Inside the lid of a watch box, a bent clear pane is glued behind a front frame and a top frame. This soft lining covers the frames and hides the pane's glued edge.

Datum: the inner corner where the front and top frames meet; distances run down the front and back along the top.

- Frames and pane are flush inside. The pane's bend has an inside radius of 3 mm.
- The window opening is 284 mm wide, central, and ends 100 mm down and 133 mm back. Its four corners are rounded to 3.5 mm.
- The pane's recess reaches 11.5 mm beyond the opening on every side.
- Side linings stand 319 mm apart. The rear lining's face is 157.5 mm back.
- The lid's seam crosses the lining's inner face 136.9 mm down. Nothing may be trapped in it.
- It is seen at close range and touched by hands, not loaded.
- 20,000 a year, at low cost.

I cut this from 1.5 mm PU imitation leather with a steel-rule die, as one flat piece with the window hole in it, and glue it in. One piece folded at the corner leaves no seam beside the window. Separate strips would need four joints lined up by eye.

It is 319 mm wide, runs 157.5 mm back and hangs 136.5 mm down, so it ends 0.4 mm short of the seam and the lid does not pinch it. The hole matches the opening in width and at both ends. That leaves 17.5 mm at each side, 24.5 mm at the rear and 36.5 mm below, all more than the 11.5 mm of recess to be hidden. The hole's four corners are rounded to 3.5 mm, like the opening's: square ones would let up to 1.4 mm of the glued frame show through the pane in each.

Only the two side strips cross the corner. They fold to an outside radius of 3 mm, which lies snugly in the pane's bend.

CAD program (OpenSCAD, mm):

```openscad
// Window lining.

$fn = 96;

W = 340;
D = 180;
H = 200;
WALL = 9;
BACK = 12;  // the back carries the hinges
SEAM_ANGLE = 30;
OPEN_W = 284;
OPEN_D = 142;
SILL = 91;
OPEN_R = 3.5;  // the opening has round corners
PANE_BEND = 3;
LINING = 1.5;
LINED_W = W - 2 * (WALL + LINING);
LINING_GAP = 0.4;  // linings stop short of the seam

// Height of the seam between base and lid.
function seam(y) = H / 2 + (y - D / 2) * tan(SEAM_ANGLE);

function arc(centre, r, from, to, steps = $fn / 4) =
    [for (i = [0 : steps])
        let (a = from + (to - from) * i / steps)
        centre + r * [cos(a), sin(a)]];

// An L whose outer faces meet on the x axis: one leg hangs down, the other runs back.
module bent_sheet(width, drop, reach, thickness, radius) {
    outer = radius + thickness;
    centre = [outer, -outer];

    rotate([90, 0, 90])
        linear_extrude(width, center = true)
            polygon(concat(
                [[reach, 0]],
                arc(centre, outer, 90, 180),
                [[0, -drop], [thickness, -drop]],
                arc(centre, radius, 180, 90),
                [[reach, -thickness]]
            ));
}

module rounded_rect(size, r) {
    offset(r = r)
        offset(delta = -r)
            square(size, center = true);
}

// Opening over both legs; square corners would show the glued frame.
module opening() {
    intersection() {
        linear_extrude(2 * H, center = true)
            rounded_rect([OPEN_W, 2 * (OPEN_D - WALL)], OPEN_R);
        rotate([90, 0, 0])
            linear_extrude(2 * D, center = true)
                rounded_rect([OPEN_W, 2 * (H - WALL - SILL)], OPEN_R);
    }
}

module window_lining() {
    difference() {
        bent_sheet(
            width = LINED_W,
            drop = H - WALL - seam(WALL + LINING) - LINING_GAP,
            reach = D - WALL - BACK - LINING,
            thickness = LINING,
            radius = PANE_BEND - LINING
        );
        opening();
    }
}

window_lining();
```
